Two batteries sit in an insulated box inside a rover, and the box needs a lid. Datum: the middle of the box, at the top of its end walls.

- The two long walls are 244 mm long and 170 mm apart, and rise 10 mm above the datum.
- The end walls, 10 mm thick, close the box between them, flush with the long walls' ends.
- Two upright M6 rods stand at 101 mm either side of the middle, along the length. They end 20 mm above the datum and take hand nuts with a 24 mm rim.

It is 0 °C inside and -30 °C outside, and the lid may lose 5 W. The box is aired elsewhere, so the lid should seal. For a battery change it must come out upward between two fixed bars only 160 mm apart, without tools. Two a year.

The lid has to close a 170 mm opening and still leave through a 160 mm gap. A rigid lid would have to be lifted clear of the rods and tilted to pass. Soft closed-cell foam can be bowed by hand, and it insulates as well.

I cut it 244 × 171 mm. The extra millimetre squeezes it between the long walls, so the edges seal without a gasket, and its ends rest on the end walls. At 10 mm thick it finishes flush with the long walls. Through the 224 × 170 mm opening it loses about 0.038 m² × 3.6 W/m²K × 30 K = 4 W.

Two 8 mm holes pass the M6 rods with room to spare, since the lid moves as it is bowed. The nuts' 24 mm rims cover them. It is a flat outline with two holes, so it is laser-cut from sheet with no tool to pay for.

The model, in OpenSCAD:

```openscad
// Lies on the end walls, squeezed between the long ones; the soft foam is bowed
// to pass the cross members when a battery is changed.

$fn = 96;

foam_t = 10;
tie_x = 101;
battery_box = [224, 170, 203];
lid_squeeze = 1;
foam_hole = 8;

ties = [for (s = [1, -1]) [s * tie_x, 0]];
box_long = battery_box[0] + 2 * foam_t;

eps = 0.01;

// Holes down from the level z.
module holes(d, points, z, depth) {
    for (p = points)
        translate([p[0], p[1], z - depth - eps])
            cylinder(d = d, h = depth + 2 * eps);
}

module battery_box_lid() {
    difference() {
        translate([0, 0, foam_t / 2])
            cube([box_long, battery_box[1] + lid_squeeze, foam_t], center = true);
        holes(foam_hole, ties, foam_t, foam_t);
    }
}

battery_box_lid();
```
